- Throttle trigger in a pistol-shaped handle, worked by the index finger.
- Datum: pivot; x forward, y up. It turns 20° on a fixed journal, 8.6 mm across.
- Finger opening in the handle's front: 13 mm wide, y -53 to -9.
- Cable: its end pin needs a 3.2 mm hole, 35 mm from the pivot, pointing back and 20° down at idle; it must rise about 12 mm.
- Return spring: 8 mm outside, 6.8 mm inside, along x at y -30, from x -30 to -2 at idle.
- Idle stop: a rib below the cable's line, 17 mm from the pivot, its top 4.05 mm from that line.
- Full-throttle stop: a rib met by the trigger's back edge at about (-15.5, -40.6).
- A separate lever's 5 mm pin can lift the cable's arm from below, 27 mm out.
- Finger force: 25 N at most. Rain, petrol, gloves.
- 30,000 a year.

The trigger is a bell crank: a blade hangs down for the finger, and an arm points back to the cable. Over 20° the 35 mm arm moves its hole 35 × 0.349 = 12.2 mm.

I mould it in PA6, which slides well on the journal and bears petrol. The mould has two plates, parted in the middle plane, so both sides are alike.

The blade is 12 mm wide, which leaves 0.5 mm to each side of the opening. Solid, it would sink, so both faces are cored to a 2.4 mm web inside a 2.2 mm rim. The hub is 14 mm across with a 9 mm bore, loose enough to turn with dirt in it.

The arm is 8 mm deep and 4.4 mm thick. With 25 N on the cable the bending at the hub's edge is 25 × 28 / (4.4 × 8² / 6) = 15 MPa. Its straight lower edge serves both the idle stop and the lever's pin.

A tapered 4.4 mm stud on the back of the blade centres the spring.

CAD program (CadQuery, mm):

```python
"""Trigger; x forward, y up, Z = 0 in its middle plane. The pivot is at PIVOT, not at the origin."""

from math import atan2, copysign, hypot, radians, tan
import cadquery as cq

DRAFT = 1
PIVOT = (24, 131)
ARM_ANGLE = 200
ARM_L = 35
TRIGGER_HALF = 6
SPRING_Y = 101
SPRING_TO = 22


def slope(angle):
    return tan(radians(angle))


def outline(points, z=0, inset=0):
    """A closed outline at z through corners (x, y) or (x, y, radius), moved in by inset.

    The corners run counterclockwise, from a sharp one.
    """
    at = [cq.Vector(*p[:2]) for p in points]
    corners = []
    for before, here, after, point in zip(at[-1:] + at, at, at[1:] + at[:1], points):
        a, b = (here - before).normalized(), (after - here).normalized()
        bend = atan2(a.cross(b).z, a.dot(b))
        here = here + cq.Vector(0, 0, 1).cross(a + b) * (inset / (1 + a.dot(b)))
        corner = [here]
        if len(point) == 3:
            r = max(point[2] - copysign(inset, bend), 0.5)
            t = r * tan(abs(bend) / 2)
            corner = [here - a * t, here + (b - a).normalized() * (hypot(r, t) - r), here + b * t]
        corners.append([p.toTuple()[:2] for p in corner])

    sketch = cq.Workplane("XY", origin=(0, 0, z)).moveTo(*corners[0][0])
    for start, *arc in corners[1:]:
        sketch = sketch.lineTo(*start)
        if arc:
            sketch = sketch.threePointArc(*arc)
    return sketch.close()


blade = [(17, 124), (SPRING_TO, 112, 6), (SPRING_TO, 94), (SPRING_TO + 2, 84, 3), (39, 84, 2), (34, 98, 20), (35, 112, 10), (31, 138, 6)]

boss = cq.Workplane(
    obj=cq.Solid.makeCone(7, 7 - TRIGGER_HALF * slope(DRAFT), TRIGGER_HALF, cq.Vector(*PIVOT, 0), cq.Vector(0, 0, 1))
)
arm = (
    cq.Workplane("XY")
    .box(ARM_L + 4, 8, 2.2, centered=(False, True, False))
    .edges("|Z and >X")
    .fillet(3)
    .faces(">Z")
    .workplane(origin=(ARM_L, 0, 0))
    .hole(3.2)
    .rotate((0, 0, 0), (0, 0, 1), ARM_ANGLE)
    .translate((*PIVOT, 0))
)
pocket = outline(blade, 1.2, 2.2).extrude(TRIGGER_HALF - 1.2).cut(boss)
bore = cq.Workplane("XY").center(*PIVOT).circle(9 / 2).extrude(TRIGGER_HALF)
spring_pin = cq.Workplane(
    obj=cq.Solid.makeCone(2.2, 2.2 - 5 * slope(8), 5, cq.Vector(SPRING_TO + 1, SPRING_Y, 0), cq.Vector(-1, 0, 0))
)

trigger = (
    outline(blade)
    .extrude(TRIGGER_HALF, taper=DRAFT)
    .union(boss)
    .union(arm)
    .cut(pocket)
    .cut(bore)
    .mirror("XY", union=True)
    .union(spring_pin)
)

result = trigger
```
